Sensor leads on a water-channel rig must be held where they cross a slotted beam, so that a pull or a moving loop never reaches their terminals. Up to four round cables, 4 mm thick with soft jackets, cross the beam side by side at 12 and 19 mm to either side of a single fixing point. There the beam offers a slot with a 10.2 mm mouth for one M8 nut, in a flat face 45 mm wide. The jackets must be gripped without being crushed, and water drips on them. Two are needed a year.

One screw has to press four cables equally, so they lie in pairs on both sides of it under a stiff bar. The bar is 50 × 20 × 8 mm with a 9 mm hole in the middle.

Each groove is 3.6 mm deep, so a 4 mm jacket is squeezed by a tenth when the bar's flat underside meets the beam. The metal then stops the screw, however hard it is tightened. At 4.4 mm wide, the grooves leave the jacket room to spread. The bar overlaps the slot's mouth by 4.9 mm on each side, and 4.4 mm of metal remains above the grooves.

Flat 6061 bar is sawn, and the mill cuts the four straight grooves and the hole from one side. Anodising all over is enough, as there is no thread or fit to keep clear.

The part in FreeCAD (millimetres):

```python
"""Cable clamp."""

import FreeCAD as App
import Part
from FreeCAD import Vector

CLEAR = {3: 3.4, 4: 4.5, 5: 5.5, 6: 6.6, 8: 9, 10: 10.5, 12: 13}
COMB_LONG, COMB_WIDE, COMB_HIGH, COMB_GROOVE, COMB_DEEP, COMB_LANES = 50, 20, 8, 4.4, 3.6, (-19, -12, 12, 19)

clamp = Part.makeBox(COMB_LONG, COMB_WIDE, COMB_HIGH, Vector(-COMB_LONG / 2, -COMB_WIDE / 2, 0))
clamp = clamp.cut(Part.makeCylinder(CLEAR[8] / 2, COMB_HIGH + 2, Vector(0, 0, -1)))
for x in COMB_LANES:
    groove = Part.makeBox(COMB_GROOVE, COMB_WIDE + 2, COMB_DEEP + 1,
                          Vector(x - COMB_GROOVE / 2, -COMB_WIDE / 2 - 1, -1))
    clamp = clamp.cut(groove)

result = clamp
Part.show(result)
```
